Design a jack's head and its screw. To save pumping, the user winds it out by hand, up to 60 mm but never right out.

The datum is the ram's top end. A sleeve with an M30 x 3.5 thread is flush with it and 33 mm deep. Below the sleeve the ram is hollow, 34.9 mm in diameter, down to 143 mm. With the jack closed, the press's thrust plate is 20 mm above the datum and the head bears on it. A locating ring under the plate, 50.8 mm in bore and 12.7 mm deep, surrounds the head. The jack's cap, with a 50 mm bore, reaches 5 mm above the datum. The user pumps the ram out that far, then turns the head with a bar.

The force is 196 kN, or 218 kN when the overload valve opens, at any extension. Damp workshops; 3,000 a year.

Wound out, the screw carries the whole force through its thread. The weakest section is the 25.4 mm relief under the head, just below the thread's root diameter: 196 kN / 507 mm² = 387 MPa, and 430 MPa at overload. That is too much for S355, so the part is turned from 42CrMo4 bar, bought quenched and tempered. At this size it yields at 650 MPa or more, 1.5 times the stress at overload; soft-annealed bar won't do. It is then blackened.

The head is 49 mm across, which clears the cap's bore by 0.5 mm a side and the ring by 0.9 mm. It is 20 mm tall to meet the plate.

Four 5 mm bar holes are centred 4.3 mm above its underside. Once the ram is 5 mm out, they are open between cap and ring.

The shank's plain 25 mm tail passes through the sleeve's thread, and a 4 mm cross hole there takes a stop pin. The pin meets the sleeve after 60 mm, with nearly all of the sleeve's thread still engaged.

The part in CadQuery (millimetres):

```python
"""Saddle screw, head up, with the tail's end at z = 0. Wound right in, it has the ram's top end, the brief's datum, at z = SCREW_L = 100."""

from math import radians, tan
import cadquery as cq

POINT = tan(radians(31)) / 2  # length of a 118 degree drill point per mm of diameter
SLEEVE_H = 33
SCREW_D = 30
EXTENSION = 60
SADDLE_D = 49
SADDLE_H = 20
TOMMY_D, TOMMY_DEPTH, TOMMY_Z, TOMMY_HOLES = 5, 7, 4.3, 4  # below the locator ring: a bar turns the saddle once the ram is 5 out
TAIL_D, TAIL_L, TAIL_PIN, CROSS_PIN = 25, 8, 5, 4  # a spring pin through the plain tail stops the screw
SCREW_L = SLEEVE_H + EXTENSION + TAIL_PIN + CROSS_PIN / 2
SCREW_RELIEF = [(25.4, SCREW_L - 7), (25.4, SCREW_L)]
SCREW_SHANK = [(TAIL_D - 1, 0), (TAIL_D, 0.5), (TAIL_D, TAIL_L), (SCREW_D, TAIL_L + 2.5), (SCREW_D, SCREW_L - 7)]
SADDLE_RIM = [(SADDLE_D, SCREW_L), (SADDLE_D, SCREW_L + SADDLE_H - 1), (SADDLE_D - 2, SCREW_L + SADDLE_H)]

section = [(0, 0)] + SCREW_SHANK + SCREW_RELIEF + SADDLE_RIM + [(0, SCREW_L + SADDLE_H)]
screw = (
    cq.Workplane("XZ")
    .polyline([(d / 2, z) for d, z in section])
    .close()
    .revolve(360, (0, 0), (0, 1))
)

cross_hole = (
    cq.Workplane("YZ", origin=(0, 0, TAIL_PIN))
    .circle(CROSS_PIN / 2)
    .extrude(TAIL_D, both=True)
)
screw = screw.cut(cross_hole)

# one drilled tommy hole, lying along x
bottom = SADDLE_D / 2 - TOMMY_DEPTH
tommy_hole = (
    cq.Workplane("XZ", origin=(0, 0, SCREW_L + TOMMY_Z))
    .moveTo(SADDLE_D / 2 + 2, 0)
    .lineTo(SADDLE_D / 2 + 2, TOMMY_D / 2)
    .lineTo(bottom, TOMMY_D / 2)
    .lineTo(bottom - POINT * TOMMY_D, 0)
    .close()
    .revolve(360, (0, 0), (1, 0))
)
for k in range(TOMMY_HOLES):
    screw = screw.cut(tommy_hole.rotate((0, 0, 0), (0, 0, 1), k * 360 / TOMMY_HOLES))

result = screw
```
